In each finger of a robot gripper a link joins the driven crank to the fingertip's carrier, with pivots 47.4 mm apart on 4 mm pins that the link itself must hold, and the fingers touch wet dishes. At the lower pivot it straddles the crank, 8 mm thick, with a 3 mm thick spring coil of 9 mm diameter on either side; at the upper one it straddles the carrier, 13 mm thick. Measured from the lower pivot, the springs pull on a 3 mm cross pin 15 mm up, and a 3 mm stop pin on the crank meets the link's edge 8 mm up, with its centre 7.5 mm off the line of the pivots; the upper pivot brings up to 550 N along the link and 150 N across it, and 400 are made a year.

Both ends must be forks, so I mill the bar from 6061-T6: first the outline and pin holes, then both slots from the side. Black anodising protects it from water.

The outline is 12 mm wide, because the stop pin's centre lies 7.5 mm out and its radius is 1.5 mm. The lower slot is 14.6 mm, for crank and springs with 0.6 mm of play in all; the upper is 13.2 mm. At 20 mm overall thickness the cheeks are 2.7 and 3.4 mm. A solid web of about 13 mm between the slots ties them together.

The worst section is at the stop: 150 N × 39 mm = 5.9 N m on two cheeks of 2.7 by 12 mm is 46 MPa, plus 8 MPa from the push along the bar. That is well within the alloy.

The holes are 0.02 mm under size, so the pins stay put and turn in their neighbours' bushes. Flared slot mouths ease assembly.

The model, in build123d:

```python
"""Outer bar, lying along x: the lower pivot is at the origin, and up the link is +x."""

from collections import namedtuple
from build123d import *

LEAD = 0.5
PRESS = 0.02
KNEE = Vector(62, 51)
HEEL = Vector(68, 98)
LINK_W = 12
CRANK_T = 8
BAR_T = 20
CARRIER_T = 13
SIDE_PLAY = 0.1
PIN_D = 4
SPRING_PIN = Vector(0, 15)
STOP_D = 3
COIL_H = 3
POCKET_R = 3.2
TRIPOD = 6.35
PITCH = {2: 0.4, 2.5: 0.45, 3: 0.5, 4: 0.7, 5: 0.8, 6: 1, TRIPOD: 1.27, 8: 1.25, 12: 1, 20: 1.5}
Holes = namedtuple("Holes", "places d depth kind sink counter fine", defaults=("drill", 0, None, None))


def half_section(points):
    """The sketch of a round piece, from (diameter, z) points."""
    with BuildSketch(Plane.XZ) as sketch:
        with BuildLine():
            Polyline([(d / 2, z) for d, z in points], close=True)
        make_face()
    return sketch.sketch


def turned(outside, inside=None):
    """The half section between an outside and an inside line."""
    return half_section(outside + (inside or [(0, outside[0][1]), (0, outside[-1][1])])[::-1])


def drill(*patterns):
    """Cuts hole patterns in the piece being built. Under a thread the tap drill runs on by three pitches."""
    for h in patterns:
        line = [(h.d, 0)]
        if h.sink:
            line = [(h.sink + 2, h.sink / 2), (h.sink + 2, 1), (h.d, (h.d - h.sink) / 2)]
        if h.counter:
            line = [(h.counter[0], 0), (h.counter[0], -h.counter[1]), (h.d, -h.counter[1])]
        line.append((h.d, -h.depth))
        if h.kind == "tap":
            pitch = h.fine or PITCH[h.d]
            line += [(h.d - pitch, -h.depth), (h.d - pitch, -h.depth - 3 * pitch)]
        cutter = revolve(turned(line), Axis.Z, mode=Mode.PRIVATE)
        with Locations(*h.places):
            add(cutter, mode=Mode.SUBTRACT, clean=False)


BAR_L = (HEEL - KNEE).length


def pin_holes(points, d, thick, top=None):
    return Holes([Pos(p[0], p[1], top or thick / 2) for p in map(tuple, points)], d, thick, "ream", sink=round(d) + 0.6)


def bar_holes():
    return [pin_holes([(0, 0), (BAR_L, 0)], PIN_D - PRESS, BAR_T), pin_holes([(SPRING_PIN.Y, 0)], STOP_D - PRESS, BAR_T)]


def fork_slot(root, mouth, width):
    """Cuts a fork's slot, with a flared mouth, through the link being built."""
    flare = 3 * LEAD if mouth > root else -3 * LEAD
    side = [(root, width / 2), (mouth - flare, width / 2), (mouth + flare, width / 2 + 2 * LEAD)]
    with BuildSketch(Plane.XZ) as slot:
        Polygon(*[(x, -z) for x, z in side], *reversed(side), align=None)
        fillet(slot.vertices().filter_by(lambda v: abs(v.X - root) < LEAD), POCKET_R)
    extrude(slot.sketch, LINK_W, both=True, mode=Mode.SUBTRACT)


with BuildPart() as bar:
    with BuildSketch():
        SlotCenterPoint((BAR_L / 2, 0), (BAR_L, 0), LINK_W)
    extrude(amount=BAR_T / 2, both=True)
    fork_slot(SPRING_PIN.Y + 6, -LINK_W / 2, CRANK_T + 2 * COIL_H + 6 * SIDE_PLAY)
    fork_slot(BAR_L - 13.5, BAR_L + LINK_W / 2, CARRIER_T + 2 * SIDE_PLAY)
    drill(*bar_holes())

result = bar.part
```
